A roll clamp is built round a compact cylinder, 135 mm square with 8 mm chamfered corners, and hangs from a tilting mount behind it. The part between them lies flat on the cylinder's rear face; it meets four tie bars, 15.9 mm thick with M8 threads in their ends, on a 146 mm square, and a 125 mm square mount, 12.7 thick, with corners rounded to 10 mm and 11 mm holes on a 92 mm square that are reached only from behind. Roll and clamp bend this joint with about 215 N m. Make 120 a year, for a dry hall where the surface gets knocked and stays unpainted.

The mount's screws come from behind and the cylinder covers the front, so there is no place for nuts. The plate is therefore threaded M10 on the 92 mm square. At 12.7 mm thick it takes a 25 mm screw, which passes 12.7 mm of mount and ends 0.4 mm short of the cylinder. That is too little: such a screw may be 0.42 mm over its length and the plates a few tenths thin, and a screw that meets the cylinder doesn't clamp the mount. Each head therefore needs a 2 mm washer, which leaves 10.3 mm of thread engaged and a gap of 2.4 mm.

Bending pulls about 215 / 0.092 / 2 = 1.2 kN on each of two mount screws, and 0.7 kN on each tie bar's. Both are small, so S235 will do. Zinc plating suits a part that is knocked about.

The tie bars' screws pass through 9 mm holes from behind. Their heads clear the mount's rounded corners by 12 mm. The outline, 168 mm square with 6 mm corners, leaves 6.5 mm of metal outside those holes. It is laser-cut, and the threads are tapped in a jig.

The model, in CadQuery:

```python
"""Back plate."""

import cadquery as cq

T13 = 12.7
CLEAR = {3: 3.4, 4: 4.5, 5: 5.5, 6: 6.6, 8: 9, 10: 11, 12: 13.5, 16: 17.5}
MOUNT_SCREWS = 92
PLATE_W = 168
TIES = 146


result = (
    cq.Workplane("XY")
    .rect(PLATE_W, PLATE_W)
    .extrude(T13)
    .edges("|Z")
    .fillet(6)
    .faces(">Z")
    .workplane(origin=(0, 0, T13))
    .rarray(TIES, TIES, 2, 2)
    .hole(CLEAR[8])
    .faces(">Z")
    .workplane(origin=(0, 0, T13))
    .rarray(MOUNT_SCREWS, MOUNT_SCREWS, 2, 2)
    .hole(10)
)
```
